Turns one steering fin of a survey vehicle, from a servo's pinion, in the dry tail.

Datum: the wheel's inner face, where a clip on the fin shaft stops it; distances run toward the fin, mm.
- Pinion: 20 teeth, module 1, 20° pressure angle, stainless steel; centres 30.15 apart. The fin turns half as far as the servo.
- Shaft: 9.97 under the wheel. A 4 mm cross pin is already pressed through it, centred at 11 and 28 long.
- The shaft's bearing cartridge begins at 8, with a bore of 22. A slot 19.3 wide crosses its end from 8 to 14; the cross pin swings in it, and meets its sides at 35° either way. A circlip lies in that bore at 16.
- Torque 2 N·m, peak 4, both ways; travel ±30°.
- It must go on and off by hand, with no blow to the bearings.
- 60 a year.

Half the servo's travel means 40 teeth. At 4 N·m the tooth force is 4/0.020 = 200 N. On a face of 7 that bends a tooth with about 200/(7 × 0.39) = 73 MPa, which brass carries. Brass also runs well against stainless steel, and cuts cleanly.

The blank is turned and reamed, and the teeth are hobbed on that bore, so they run true to the shaft. They are 0.08 thin, for backlash.

The drive is a slot, 4.05 wide, across the end of the hub. It slides over the cross pin, so nothing is driven in against the bearings. The slot's floor is at 8.9, 0.1 clear of the pin, and the clip holds the wheel there.

The face stops 1 short of the cartridge. The hub, 18 across, goes on into its bore and ends at 15, 1 before the circlip. A small chamfer leads the shaft in.

CAD program (FreeCAD, mm):

```python
"""Fin wheel."""

import math
import FreeCAD as App
import Part
from FreeCAD import Vector

FIN_SHAFT_D = 10
CROSS_PIN_Z = -32.5
CROSS_PIN = (4, 28)
MODULE = 1
WHEEL_TEETH = 40
BACKLASH = 0.08
WHEEL_Z = -43.5
WHEEL_T = 7
WHEEL_HUB_D = 18
WHEEL_HUB_L = 8
WHEEL_SLOT_W = 4.05


def gear_outline(teeth):
    """Involute teeth of 20 degrees, one of them on +x."""
    pitch_r, pressure = MODULE * teeth / 2, math.radians(20)
    base_r, tip_r, root_r = pitch_r * math.cos(pressure), pitch_r + MODULE, pitch_r - 1.25 * MODULE
    start_r = max(base_r, root_r + 0.4 * MODULE)

    def half_angle(r):
        roll = math.acos(base_r / r)
        return (math.pi * MODULE / 2 - BACKLASH) / (2 * pitch_r) + math.tan(pressure) - pressure - math.tan(roll) + roll

    def at(r, angle):
        return Vector(r * math.cos(angle), r * math.sin(angle), 0)

    foot = half_angle(start_r) + 0.25 * MODULE / root_r
    pitch_angle = 2 * math.pi / teeth
    edges = []
    for k in range(teeth):
        turn = k * pitch_angle
        low = [at(r, turn - half_angle(r)) for r in (start_r, pitch_r, tip_r)]
        high = [at(r, turn + half_angle(r)) for r in (tip_r, pitch_r, start_r)]
        root = at(root_r, turn + foot)
        edges += [
            Part.LineSegment(at(root_r, turn - foot), low[0]).toShape(),
            Part.Arc(*low).toShape(),
            Part.LineSegment(low[-1], high[0]).toShape(),
            Part.Arc(*high).toShape(),
            Part.LineSegment(high[-1], root).toShape(),
            Part.LineSegment(root, at(root_r, turn + pitch_angle - foot)).toShape(),
        ]
    return Part.Face(Part.Wire(edges))


WHEEL_SLOT_Z = CROSS_PIN_Z - WHEEL_Z - CROSS_PIN[0] / 2 - 0.1

top = WHEEL_T + WHEEL_HUB_L
sink = 0.4

part = gear_outline(WHEEL_TEETH).extrude(Vector(0, 0, WHEEL_T))
part = part.fuse(Part.makeCylinder(WHEEL_HUB_D / 2, top)).removeSplitter()

part = part.cut(Part.makeCylinder(FIN_SHAFT_D / 2, top + 2, Vector(0, 0, -1)))
part = part.cut(Part.makeCone(FIN_SHAFT_D / 2, FIN_SHAFT_D / 2 + sink, sink, Vector(0, 0, top - sink)))

slot = Part.makeBox(2 * WHEEL_HUB_D, WHEEL_SLOT_W, WHEEL_HUB_L,
                    Vector(-WHEEL_HUB_D, -WHEEL_SLOT_W / 2, WHEEL_SLOT_Z))
part = part.cut(slot)

result = part.removeSplitter()
Part.show(result)
```
